The rear legs of a folding workbench swing out from a hinge and hold the bench up from behind. Distances are from the hinge axis down the leg.

- Hinge: an 8 mm pin, 415 mm above the floor, between cheeks 25.8 mm apart. The front leg's rear face is 26.5 mm from the pin's axis, and the rear leg must clear it at every angle.
- Spread, the leg stands 46 degrees from upright and rests flat on the floor.
- A 12 mm round stop touches its rear face at 70.
- An 8 mm snap button stands out of its side at 45.
- A brace with M6 holes is bolted to its rear face at 465 and 525.
- The floor pushes up with 450 N.

Two go into each bench, 100,000 a year.

From pivot to floor the leg measures 415 / cos 46° = 597 mm. The stop carries it like a lever, so bending is greatest there: 450 N x 379 mm = 171 Nm. In 25 mm square tube with 1.2 mm walls that is about 210 MPa. S235 would leave little over a tenth in hand, so the tube is S355.

The button's 8.3 mm hole lies between pivot and stop, where bending is lower, and in the side walls, where it costs little strength. The pivot hole is 8.1 mm, for a close fit on the pin. The brace's holes are 6.6 mm and run from front to back.

Above the pivot the tube ends after 18 mm. Its corners then swing at 21.9 mm, inside the 26.5 mm to the front leg. The foot is mitred at 46 degrees to sit flat. Sawing, a drill jig, deburring and powder coat are all it needs. The pivot hole is plugged for the coat: 0.08 mm of powder all round would leave 7.94 mm, too tight for the 8 mm pin.

The model, in FreeCAD:

```python
"""Rear leg."""

import FreeCAD as App
import Part
from FreeCAD import Vector
from math import cos, radians, sin, tan

SIDES = (-1, 1)
M6_HOLE = 6.6
PIVOT_HOLE = 8.1
LEAN, SPLAY = 15, 61
LEG = 25
TUBE_R = 2.5
LEG_WALL = 1.2
HINGE_Y, HINGE_Z, HINGE_END = 39, 440, 18  # pivot, across and up the front leg, which leans by LEAN; tube above the pivot
REAR_BAR_AT = 495
CATCH_AT = 45
BUTTON_HOLE = 8.3
CROSS_BOLTS = 60
PIVOT_HEIGHT = HINGE_Z * cos(radians(LEAN)) - HINGE_Y * sin(radians(LEAN))
REAR_LEG_L = PIVOT_HEIGHT / cos(radians(SPLAY - LEAN))


def bar(w, h, r, start, end):
    box = Part.makeBox(w, h, end - start, Vector(-w / 2, -h / 2, start))
    upright = [e for e in box.Edges if abs(e.tangentAt(e.FirstParameter).z) > 0.99]
    return box.makeFillet(r, upright)


def tube(w, h, wall, start, end):
    bore = bar(w - 2 * wall, h - 2 * wall, TUBE_R - wall, start, end)
    return bar(w, h, TUBE_R, start, end).cut(bore)


# The foot is cut level with the floor
foot_rise = LEG * tan(radians(SPLAY - LEAN))
foot_profile = Part.makePolygon([
    Vector(-LEG, -LEG, -REAR_LEG_L + foot_rise),
    Vector(-LEG, LEG, -REAR_LEG_L - foot_rise),
    Vector(-LEG, -LEG, -REAR_LEG_L - foot_rise),
    Vector(-LEG, -LEG, -REAR_LEG_L + foot_rise),
])
foot_cut = Part.Face(foot_profile).extrude(Vector(2 * LEG, 0, 0))

pivot_hole = Part.makeCylinder(PIVOT_HOLE / 2, 2 * LEG, Vector(-LEG, 0, 0), Vector(1, 0, 0))
button_hole = Part.makeCylinder(BUTTON_HOLE / 2, 2 * LEG, Vector(-LEG, 0, -CATCH_AT), Vector(1, 0, 0))
bolt_holes = [
    Part.makeCylinder(
        M6_HOLE / 2,
        2 * LEG,
        Vector(0, -LEG, s * CROSS_BOLTS / 2 - REAR_BAR_AT),
        Vector(0, 1, 0),
    )
    for s in SIDES
]

leg = tube(LEG, LEG, LEG_WALL, -REAR_LEG_L - LEG, HINGE_END)
for cutter in [foot_cut, pivot_hole, button_hole] + bolt_holes:
    leg = leg.cut(cutter)

result = leg
Part.show(result)
```
